- Fixes the moving end of a coiled battery cable to the front of a sliding carriage.
- Datum: the carriage's centre line on its front face; y sideways, z up.
- Carriage: acetal, 12 mm thick, with M3 threads at y = ±19, z = -33. The cable leaves through a 30 mm window centred at z = -6.5.
- Clamp bar for the cable: 21 mm long across the carriage, 6.5 mm fore and aft, seat at z = -19.9. Two M2.5 screws at y = ±7 hold it down.
- A bronze nut's flange lies below on the same face: y = ±13, z = -41 to -30, 3 mm thick.
- At the end of travel a bulkhead stops 8 mm in front of the carriage, on rubber buffers that give a little.
- Load: a few newtons from the coil, reversing with each trim. Dry.
- 20 a year.

With only 8 mm in front of the carriage, depth decides this piece. The ledge for the clamp stands out 6.5 mm, just the bar's own width, which leaves 1.5 mm for the buffers to give.

It is sintered in PA12 lying on its back and tumbled, so the cable meets no metal and no rough edge. Ledge, back plate and feet come out as one piece.

The ledge is 21 mm long, like the bar, and its top lies at the height where the cable leaves the window. It is 6 mm thick, so 4 mm melted-in inserts sit fully in their 3.5 mm holes. Its underside ends at z = -25.9, about 4 mm above the nut's flange.

The back plate is 3 mm thick. Two rounded feet, 8 mm wide, reach down on either side of the flange, 2 mm clear of it, to the M3 screws. Set 38 mm apart, they keep the pull of the coil from twisting the ledge.

The model, in build123d:

```python
"""Lead anchor. A ledge on the front slider, under its window, for the clamp on the coil's moving end.

Here x is sideways, y up and z forward, from the carriage's centre line on its front face.
"""

from build123d import *

WINDOW_Z = -7  # the coil's axis: the middle of the bulkhead's window, not of the carriage's
COIL_R = 11.5
GRIP, GRIP_GROOVE, GRIP_PITCH = (6.5, 21, 4.5), (6.8, 2.8), 14  # a bar at each end of the coil squeezes both cores by an eighth; its screws' spacing
LEDGE_Z, LEDGE_T = WINDOW_Z - COIL_R - GRIP_GROOVE[1] / 2, 6  # the clamp bar's seat, and the ledge's thickness
ANCHOR_T = 3
ANCHOR_EAR_W = 8
ANCHOR_SCREWS = [(-19, -33), (19, -33)]
CLEAR = {2.5: 2.9, 3: 3.4, 4: 4.5}


def block(x0, x1, y0, y1, z0, z1):
    return Solid.make_box(x1 - x0, y1 - y0, z1 - z0, Plane((x0, y0, z0)))


DOWN = (Align.CENTER, Align.CENTER, Align.MAX)


def hole(d, depth):
    """A hole down from each of the current locations."""
    Cylinder(d / 2, depth, align=DOWN, mode=Mode.SUBTRACT)


GRIP_SCREWS = [(0, way * GRIP_PITCH / 2) for way in (-1, 1)]

with BuildPart() as p:
    with BuildSketch():
        with Locations((0, LEDGE_Z - LEDGE_T / 2)):
            Rectangle(2 * ANCHOR_SCREWS[1][0], LEDGE_T)
        for x, y in ANCHOR_SCREWS:
            SlotCenterPoint((x, (y + LEDGE_Z - ANCHOR_EAR_W / 2) / 2), (x, y), ANCHOR_EAR_W)
        with Locations(*ANCHOR_SCREWS):
            Circle(CLEAR[3] / 2, mode=Mode.SUBTRACT)
    extrude(amount=ANCHOR_T)
    add(block(-GRIP[1] / 2, GRIP[1] / 2, LEDGE_Z - LEDGE_T, LEDGE_Z, 0, GRIP[0]))
    with Locations(*[Plane((at, LEDGE_Z, GRIP[0] / 2), z_dir=(0, 1, 0)) for _, at in GRIP_SCREWS]):
        hole(3.5, LEDGE_T)

result = p.part
```
